This link joins the elbow of a robot arm to its wrist, and a loose bundle of wires runs through it. Heights are from a plane 0.1 mm above the elbow's face.
- Elbow: Ø66 socket. Its flat floor, at -14.5 mm, has a Ø35 opening and ten M4 threads on Ø46, the first at 18°. They can be reached only through the link, before the wrist goes on.
- Wrist: face at 263 mm, Ø66 H6 socket 14.5 mm deep, with 20 radial M3 screws 4.55 mm inside the face, the first at 9°.
- Each socket has a locating screw with a Ø2 point at 0°, at heights of -10.5 and 273.5 mm.
- Both neighbours are Ø80 outside.
- Bending: 171 Nm at the elbow, 59 Nm at the wrist.
- Another link passes alongside: stay within 60 mm of the axis.
- Indoors, with splashes. An O-ring in the chamfered mouth of each socket seals against this link's spigot and shoulder, and a rubber band round the wrist's end covers its radial screws.
- 600 a year, with little money for tooling.

Bending sets the two ends apart. At the wrist, radial screws in a spigot are enough. At the elbow, 171 Nm calls for axial clamping, so that spigot is closed by an 8 mm inner flange with ten holes. Ten M4 at 5 kN keep it shut to about 500 Nm. Their heads reach out to Ø53, and the far spigot's Ø55 bore lets screws and driver pass.

The tube is A356, sand cast on a core: for 600 a year a pattern and core box cost less than a metal die. The spigots are turned to Ø65.98, and the flange is faced under the screw heads. At the wrist Ø65.98 is the lower limit and Ø66.00 the upper: with more play, the radial screws would spend their force on closing it.

Outside, the tube narrows from Ø80 to Ø70, with a 3 mm wall. Midway the bending is about 115 Nm, and 115 Nm / 10.1 cm³ gives 11 MPa, so strength leaves ample room. The far spigot is 5.5 mm thick to give the M3 threads a hold. A blind hole in each spigot takes the locating screw.

The loose wires pass two inner edges that would chafe them if left sharp: that of the flange's Ø35 bore under the screw heads, and that of the Ø55 bore at the wrist's end. Both are rounded to 0.5 mm; at the flange the round ends 1.5 mm short of the screw heads.

The part in build123d (millimetres):

```python
"""Forearm."""

import math
from build123d import *

SEAM_PLAY = 0.02  # play of a spigot between two links, off its diameter, H6/h6
H7 = 0.01  # a seat, over its bearing's outside
EDGE = 0.3  # broken edge
GAP = 0.5  # running gap between two links
CLEAR = {2: 2.4, 2.5: 2.9, 3: 3.4, 4: 4.5, 8: 9}
SEAM_HEAD = {3: 5.5, 4: 8.4}
PCB = 1.6
FOREARM = 392
ELBOW_UP = 73
BAND_THICK = 1.5
PILOT = 1.5
GEAR_LIP = 2
READ_HEAD = 0.9
READ_GAP = 0.4
SHIM = 1  # under each encoder ring, picked from 0.1 to 2 in steps of 0.05 to set the head's gap
READER_SPACER = (2, 7, 4)
BOARD_GAP = 3
TIE_THICK = 1
TIE_ROOM = 2.7
TIE_LAND = 2
NECK_WALL = 1.5
CLIP_THICK = 1


class Large:
    """J1 to J3. z runs along the joint's axis toward the cap, x along the branch; the two cross at the origin."""

    name = "large"
    r, branch_r, blend = 61, 60, 7
    face, branch, band = -63, 80, 10  # the next link's face, the branch's face, the seam band's width
    rim, slope = 35, 25  # the cap's seat: height on the axis, angle
    # cap rows: share of the radius, height over the seat, tilt, shift along x
    dome = ((1, 0, 25, 0), (0.988, 7, 24, 0), (0.96, 16, 21, -0.5), (0.89, 27, 18, -1.5), (0.78, 37, 15, -3), (0.63, 44.5, 13, -5), (0.47, 49, 12, -7), (0.33, 50.5, 11, -8))
    cap_r, cap_screw, cap_angles = 52, (3, 10), (0, 144, 216)
    cap_lip = 36  # over its seat, where the wall of each low screw well ends in a land 0.6 thick
    wall, cap_wall, window = 4, 2.5, 44
    spigot_r, spigot, spigot_bore, clocking_at = 50, 18, 43, 13.5
    spigot_under = 0.022  # the most that a spigot may be under its socket's size, h6
    seam_count, seam_screw, clocking = 24, (4, 14), (4, 12, 2.5, 2)  # the clocking screw's thread, length, dog and dog's length
    flange_web, collar, mouth_r = 9.5, 6.5, 57
    # hat-type strain wave gear, size 25
    gear_r, gear_front, gear_back, pitch_r = 55, -61, -27, 32
    spline_r, spline, brim, boss_r, cup, race = 43, 12, 3, 45.5, 0.7, 3
    gear_circle, gear_count, output_circle, output_count = 51, 12, 38.5, 16
    gear_screw, output_screw, module_screw, puller, puller_circle = (4, 25), (4, 30), (3, 12), 4, 21
    adapter, ledge, nose_r, cord = 8, 7, 23, 1.5
    bearing, tail_bearing, seal, front_seal = (25, 37, 7), (17, 26, 5), (30, 40, 4), (30, 37, 4)  # 6805, 6803
    bearing_at, retainer, seal_lead, motor_floor = -34, 0.8, 1.25, -23.5
    stator_r, stator_bore, stack_at, stack, winding = 40, 25, -17, 28, 5
    sleeve_r, plate, plate_screw, post_circle, post, post_high, post_stud = 46.5, 5, 10, 43.25, 3, 30, 12
    shaft_bore, shaft_end, shaft_flat, rotor_seat, shaft_collar = 20, 24, 11.3, 28, 32
    tube, tube_bore, tube_flat, liner_bore = 18, 14, 8.1, 12.6
    brake_r, brake, brake_circle, brake_screw = 36, 14, 31, (3, 20)
    ring_r, pole_pairs, head_r, reader_circle, reader_hole = 28, 64, 24.3, 32, 10  # nonius rings and their read heads
    mount_bore, mount_r, foot, roof, gate, grip_r = 37, 39, 4, 2, 16, 7
    board_hole, pin_r, centre_r, bridge_r, pad = 15.5, 19.5, 20, 28, (38, 11)
    lead_r, motor_lead, motor_wire, power_wire, bundle, sleeve = 34, 5, 2.2, 2.6, 5.4, 6.5
    branch_socket, centre_socket, motor_socket = (10.2, 22, 5.2), (10.2, 5.2, 17.5), (11.9, 19, 5.2)  # XT30 and MR30, mated
    power_pins = 1.8, 5, 3.5  # hole, and pitch in the harness and motor sockets
    rated, peak = 140, 204  # the gear's limits for mean torque and for starts and stops


class Small:
    """J4 to J6, laid out like the large joint."""

    name = "small"
    r, branch_r, blend = 41, 40, 6
    face, branch, band = -49, 56, 7.5
    rim, slope = 25, 26
    dome = ((1, 0, 26, 0), (0.99, 6, 24, 0), (0.964, 20, 18, 0), (0.905, 36, 12, -0.5), (0.76, 47.5, 7, -1), (0.55, 52.6, 5, -1.5), (0.42, 53.5, 4, -2))
    cap_r, cap_screw, cap_angles = 33.8, (2.5, 8), (0, 140, 220)
    cap_lip = 48.5
    wall, cap_wall, window = 3, 2.2, 28
    spigot_r, spigot, spigot_bore, clocking_at = 33, 14, 27.5, 10.5
    spigot_under = 0.02
    seam_count, seam_screw, clocking = 20, (3, 10), (3, 8, 2, 1.5)
    flange_web, collar, mouth_r = 6.5, 6, 37
    # hat-type strain wave gear, size 14
    gear_r, gear_front, gear_back, pitch_r = 35, -47.5, -24, 18
    spline_r, spline, brim, boss_r, cup, race = 25, 7.5, 2.5, 27, 0.5, 2
    gear_circle, gear_count, output_circle, output_count = 32, 8, 22, 8
    gear_screw, output_screw, module_screw, puller, puller_circle = (3, 20), (3, 20), (2, 10), 2, 12.5
    adapter, ledge, nose_r, cord = 6, 5, 15.5, 1
    bearing, tail_bearing, seal, front_seal = (17, 26, 5), (12, 21, 5), (22, 28, 4), (20, 26, 4)  # 6803, 6801
    bearing_at, retainer, seal_lead, motor_floor = -28.5, 0.55, 1, -21
    stator_r, stator_bore, stack_at, stack, winding = 24, 15.5, -14.5, 14, 5
    sleeve_r, plate, plate_screw, post_circle, post, post_high, post_stud = 29, 4, 8, 26.4, 2.5, 40, 10
    shaft_bore, shaft_end, shaft_flat, rotor_seat, shaft_collar = 13.5, 16, 7.6, 19, 22
    tube, tube_bore, tube_flat, liner_bore = 12.7, 10.2, 5.7, 9
    brake_r, brake, brake_circle, brake_screw = 22, 13, 19.3, (2, 16)
    ring_r, pole_pairs, head_r, reader_circle, reader_hole = 15, 32, 11.2, 18.5, 7.5
    mount_bore, mount_r, foot, roof, gate, grip_r = 22.25, 23.5, 2.5, 9.5, 14, 5
    board_hole, pin_r, centre_r, bridge_r, pad = 7, 11, 14, 17, (24, 6)
    lead_r, motor_lead, motor_wire, power_wire, bundle, sleeve = 20.5, 3.5, 1.3, 1.5, 3.8, 5
    branch_socket, centre_socket, motor_socket = (6, 17, 7), (6, 7, 16), (8.5, 17, 7)  # Nano-Fit, mated
    power_pins = 1.2, 2.5, 2.5
    rated, peak = 14, 36


for s in (Large, Small):  # the stack along the axis, from the output to the drive board
    s.skirt = s.face + GAP
    s.seat_r = s.branch_r - BAND_THICK
    s.socket = s.spigot + GAP
    s.screw_at = s.band - SEAM_HEAD[s.seam_screw[0]] / 2 - 0.2  # as deep as the band still covers the heads
    s.inner_r = s.r - s.wall
    s.collar_r = s.module_r = s.mouth_r - GAP
    s.throat_r = s.sleeve_r + 0.4
    s.spline_back = s.gear_front + s.spline
    s.race_front, s.race_back = s.spline_back + 2, s.gear_back - s.brim
    s.cup_r = s.pitch_r - s.cup
    s.web_front, s.tube_front = s.face - s.flange_web, s.face - s.spigot
    s.seal_floor = s.gear_front - s.front_seal[2]
    s.hub_floor, s.hub_r = s.seal_floor - 2, s.front_seal[0] / 2 + 2
    s.wave_front = s.gear_front + 2
    s.lip_at = s.gear_back - GEAR_LIP
    s.face_groove_r = s.boss_r + 1.5
    s.adapter_back = s.gear_back + s.adapter
    s.ledge_back = s.adapter_back + s.ledge
    s.module_seat = s.adapter_back - s.module_screw[0] - 0.4
    s.bearing_seat, s.bearing_back = (s.bearing[1] + H7) / 2, s.bearing_at + s.bearing[2]
    s.seal_back = s.bearing_at - 2.5
    s.nose = s.seal_back - s.seal[2]
    s.rotor_at = s.stack_at - 1
    s.stack_end = s.stack_at + s.stack
    s.rear_bearing_at = s.stack_end + 3
    s.spring_at = s.rear_bearing_at + s.bearing[2]
    s.sleeve_end = s.stack_end + s.winding + PILOT + 1
    s.plate_back = s.sleeve_end + s.plate
    s.foot_at = s.plate_back - PILOT
    s.post_at = s.foot_at + s.foot
    s.brake_bore = s.bearing[1] / 2 + 1
    s.brake_back = s.plate_back + s.brake
    s.reader_r, s.reader_at = s.brake_r - GAP, s.brake_back + READER_SPACER[1]
    s.reader_top = s.reader_at + PCB
    s.ring_face, s.output_face = s.reader_at - READ_HEAD - READ_GAP, s.reader_top + READ_HEAD + READ_GAP
    s.hub_end, s.tube_shoulder = s.brake_back + GAP - SHIM, s.output_face - SHIM
    s.shaft_tail = s.ring_face - GAP
    s.tail_at = s.reader_at + 8.5
    s.tube_tail = s.tail_at + s.tail_bearing[2] + SHIM  # the bearing follows the ring, and finds its journal with any shim
    s.grip_at = s.tube_tail + SHIM + 1
    s.mount_top = s.grip_at + 1.5
    s.board_at = s.post_at + s.post_high
    s.roof_top, s.board_top = s.board_at - BOARD_GAP, s.board_at + PCB
    s.roof_at = s.roof_top - s.roof
    s.neck_r, s.tie_at = s.grip_r + NECK_WALL, max(s.mount_top, s.board_top) + TIE_LAND
    s.neck_top = s.tie_at + TIE_ROOM + TIE_LAND
    s.bush_top = s.neck_top + 1
    s.clip_out = s.sleeve_r - s.post_circle + TIE_THICK + EDGE  # from the clip's screw to its leg
    s.clip_eye = s.clip_out + CLIP_THICK + s.sleeve / 2
    s.beside = s.sleeve_r + 2  # where the leads rise past the drive board
FORE_LENGTH = FOREARM - ELBOW_UP - Small.branch
FORE_WAIST = 35
FORE_WALL = 3
ROOT_FLANGE, ROOT_BORE, ROOT_CIRCLE, ROOT_COUNT, ROOT_SCREW = 8, 17.5, 23, 10, (4, 16)  # the inner flanges of forearm and elbow
ROOT_FACE = 27
ROOT_STOCK = 1.5
WIRE_ROUND = 0.5  # of the inner edges that the loose wires pass
DOWN = (Align.CENTER, Align.CENTER, Align.MAX)


def polar(r, angle, z=0):
    return Vector(r * math.cos(math.radians(angle)), r * math.sin(math.radians(angle)), z)


def around(r, angles, z=0):
    """Places on a circle, each with its x pointing outward."""
    return [Rot(0, 0, a) * Pos(r, 0, z) for a in angles]


def ring_angles(count, start=None):
    return [(180 / count if start is None else start) + k * 360 / count for k in range(count)]


def radial(r, angles, z):
    """Places on a cylinder, each with its z pointing outward."""
    return [Location(Plane(polar(r, a, z), x_dir=(0, 0, -1), z_dir=polar(1, a))) for a in angles]


def broken(points):
    """An outline of (r, z) from corners (r, z) and chamfered corners (r, z, chamfer)."""
    outline = []
    for before, (r, z, *size), after in zip([points[-1], *points], points, [*points[1:], points[0]]):
        for other in (before, after) if size else ():
            share = size[0] / math.dist((r, z), other[:2])
            outline.append((r + (other[0] - r) * share, z + (other[1] - z) * share))
        outline += [] if size else [(r, z)]
    return outline


def curved_section(curve, points):
    """The sketch of a turned piece with one side a smooth curve; points lead from its end back to its start."""
    rest = [Vector(r, 0, z) for r, z in broken([curve[-1], *points, curve[0]])]
    through = [Vector(r, 0, z) for r, z in curve]
    return Face(Wire([Edge.make_three_point_arc(*through) if len(through) == 3 else Edge.make_spline(through), *(Edge.make_line(a, b) for a, b in zip(rest, rest[1:]))]))


def drill(places, d, depth):
    with Locations(*places):
        Cylinder(d / 2, depth, align=DOWN, mode=Mode.SUBTRACT)


def seam_screws(s, seam=Pos(), r=None):
    return [seam * place for place in radial(r or s.seat_r, ring_angles(s.seam_count), -s.screw_at)]


def clocking_place(s, seam=Pos(), r=None):
    return seam * radial(r or s.spigot_r - SEAM_PLAY / 2 + s.clocking[1] - s.clocking[3], [0], -s.clocking_at)[0]


def dog_hole(s):
    """Diameter and depth of the spigot's blind hole for the clocking screw."""
    return s.clocking[2] + 0.1, s.clocking[3] + 1


def tube_seams(length):
    return Pos(), Pos(0, 0, length) * Rot(180, 0, 0)


def root_screws(z, seam=Pos()):
    """The screws of the forearm's flange, at a height over the floor of the elbow's socket."""
    return [seam * place for place in around(ROOT_CIRCLE, ring_angles(ROOT_COUNT), z - Small.socket)]


def waisted(s, waist, length):
    """Three points of the arc of an arm tube's outside."""
    return [(s.branch_r, 0), (waist, length / 2), (s.branch_r, length)]


def tube_room(s, waist, wall, length, past, root=None):
    """The cored inside of an arm tube: it follows the waist, and closes in under the spigots; root is its way through a flange at the near end."""
    start, bore = s.spigot, s.spigot_bore
    r = waist + (s.branch_r - waist) * (1 - 2 * start / length) ** 2 - wall
    curve = [(r, start), (waist - wall, length / 2), (r, length - start)]
    near = root or [(bore, -past)]
    return curved_section(curve, [(bore, length - 4), (bore, length + past), (0, length + past), (0, near[0][1]), *near, (bore, 4)])


def root_room(bore, past, faced):
    """Through the forearm's flange and over its back, which is faced for the screw heads."""
    back = ROOT_FLANGE - Small.socket + ROOT_STOCK
    return [(bore, -past), (bore, back - faced), *[(ROOT_FACE, back - faced)] * bool(faced), (ROOT_FACE, back), (Small.spigot_bore, back + 2)]


def spigot_outline(s, long):
    """From the tube's shoulder to the end of its spigot."""
    return [(s.spigot_r - SEAM_PLAY / 2, 0), (s.spigot_r - SEAM_PLAY / 2, -long, 1), (0, -long)]


s = Small
waist = FORE_WAIST
wall = FORE_WALL
length = FORE_LENGTH
flanged = True

near, far = spigot_outline(s, s.socket if flanged else s.spigot), spigot_outline(s, s.spigot)
with BuildPart() as part:
    revolve(curved_section(waisted(s, waist, length), [*((r, length - z, *edge) for r, z, *edge in far), *near[::-1]]), Axis.Z)
    revolve(tube_room(s, waist, wall, length, s.spigot, root_room(ROOT_BORE, s.socket, ROOT_STOCK) if flanged else None), Axis.Z, mode=Mode.SUBTRACT)
    mouths = [(ROOT_BORE, ROOT_FLANGE - s.socket), (s.spigot_bore, length + s.spigot)]  # radius and height of the edges at the wires
    fillet([edge for edge in part.edges().filter_by(GeomType.CIRCLE) if (round(edge.radius, 3), round((edge @ 0).Z, 3)) in mouths], WIRE_ROUND)
    for seam in tube_seams(length)[flanged:]:
        drill(seam_screws(s, seam, s.spigot_r), s.seam_screw[0], s.spigot_r - s.spigot_bore + 1)
    if flanged:
        drill(root_screws(ROOT_FLANGE), CLEAR[ROOT_SCREW[0]], ROOT_FLANGE)
    drill([clocking_place(s, seam, s.spigot_r) for seam in tube_seams(length)], *dog_hole(s))

result = part.part
```
